Back wall of a welded steel box round a hydraulic hammer. Datum: tool axis, and the top of the box's flange; heights run down from there.

- Spans between two side walls 280 mm apart, from the flange's underside at −25 to the sole at −1,400.
- Upper part: the flange's opening ends 216 behind the axis. The hammer's valve block reaches 189.5 back, from −370 to −650.
- Lower part: a guide lining needs a flat back 135 behind the axis, from −1,400 to −900.
- Two hose studs leave rearward, 28 either side of centre, at −438 and −508; spanner size 32.
- Two tool keys, 70 high × 30 wide, must pass through at −1,215, 52.2 either side of centre.
- A grease coupler needs a 26 mm hole at −1,150.
- Load: 30 kN across the tool's point, at −2,020, either way.
- 60 a year, outdoors, among rock.

The hammer is deep at its valve and slim below it. A straight wall at 216 would leave 81 mm to pack out behind the lower lining, so I joggle one plate: two bends of about 40°, inside radius 36, between −785 and −880. It is 12 mm S355, laser cut flat with all its openings, then bent on the brake. That saves a cross weld in the loaded wall.

The valve block gets 26.5 mm of clearance. The hose window is 110 wide and 240 high, which leaves about 8 mm outside the studs' hexagons. These are 16 mm high and end 10.5 mm short of the wall, so a flat spanner's handle can't come out through the window: the studs are tightened with a 32 mm crowfoot spanner on an extension. A second window, 110 × 175, lies above it. Both have 25 mm corners. The key slots are 80 × 34, so the keys pass with 5 and 2 mm to spare on each side.

At the upper window the tool load brings 30 × 1.94 = 58 kN m. Over 363 mm to the front wall that is 160 kN in 170 × 12 mm of plate: 79 N/mm², without counting the side walls.

CAD program (build123d, mm):

```python
"""Rear plate. X points forward from the tool axis and Y up from the flange's top; Z runs across from one side wall, so the tool axis is at Z = 140."""

import math
from build123d import *

housing_flange_t = 25
housing_bottom = -1400
side_w = 140
wall_t = 12
room_x = 135
bulge_x, bulge_z, rear_bend = -216, (-785, -880), 36
rear_windows, rear_window_corner = [(-168, 175, 110), (-440, 240, 110)], 25  # centre, height, width
rear_grease_hole = (-1150, 26)
tool_flats = 74
key_size, key_z = (30, 70), -1215
key_slot = (key_size[1] + 10, key_size[0] + 4)


def polar(start, length, angle):
    return (start[0] + length * math.cos(math.radians(angle)), start[1] + length * math.sin(math.radians(angle)))


def heading(a, b):
    return math.degrees(math.atan2(b[1] - a[1], b[0] - a[0]))


def corner(a, b, c, r):
    """The circle that rounds the corner b of the way a, b, c."""
    turn = (heading(b, c) - heading(a, b) + 180) % 360 - 180
    centre = polar(b, r / math.cos(math.radians(turn / 2)), heading(a, b) + turn / 2 + math.copysign(90, turn))
    return (*centre, math.copysign(r, turn))


def straights(run):
    """Start, end and heading of each straight of an open run of corners and circles."""
    run, found = [(*c, 0)[:3] for c in run], []
    for a, b in zip(run, run[1:]):
        way = heading(a, b) - math.degrees(math.asin((b[2] - a[2]) / math.dist(a[:2], b[:2])))
        found.append((polar(a, a[2], way - 90), polar(b, b[2], way - 90), way))
    return found


def beside(run, distance):
    """The open run that lies so far to the right of this one."""
    lines = straights(run)
    return [polar(run[0], distance, lines[0][2] - 90), *((u, v, r + distance) for u, v, r in run[1:-1]), polar(run[-1], distance, lines[-1][2] - 90)]


def backward(run):
    return [(*c[:2], -c[2]) if len(c) > 2 else c for c in reversed(run)]


def outline(run):
    lines = straights([*run, run[0]])
    with BuildSketch() as sketch:
        with BuildLine():
            for (start, end, way), (following, _, _) in zip(lines, lines[1:] + lines[:1]):
                Line(start, end)
                if math.dist(end, following) > 1e-6:
                    TangentArc(end, following, tangent=polar((0, 0), 1, way))
        make_face()
    return sketch.sketch


def band(run, thickness):
    """The edge of a bent plate that lies to the right of the run."""
    return outline(beside(run, thickness) + backward(run))


rear_corners = [(bulge_x, -housing_flange_t), (bulge_x, bulge_z[0]), (-room_x, bulge_z[1]), (-room_x, housing_bottom)]
rear_run = [rear_corners[0], corner(*rear_corners[:3], rear_bend), corner(*rear_corners[1:], rear_bend + wall_t), rear_corners[3]]
key_y = (tool_flats + key_size[0]) / 2 + 0.2


def key_slots(middle):
    """In a sketch with the height along Y: the ways to the tool's keys and its grease nipple."""
    with Locations((middle - key_y, key_z), (middle + key_y, key_z)):
        SlotOverall(*key_slot, rotation=90, mode=Mode.SUBTRACT)
    with Locations((middle, rear_grease_hole[0])):
        Circle(rear_grease_hole[1] / 2, mode=Mode.SUBTRACT)


with BuildPart() as part:
    extrude(band(rear_run, wall_t), 2 * side_w)
    with BuildSketch(Plane.ZY):
        Rectangle(2 * side_w, -housing_bottom, align=(Align.MIN, Align.MAX))
        for z, height, width in rear_windows:
            with Locations((side_w, z)):
                RectangleRounded(width, height, rear_window_corner, mode=Mode.SUBTRACT)
        key_slots(side_w)
    extrude(amount=2 * room_x, mode=Mode.INTERSECT)

result = part.part
```
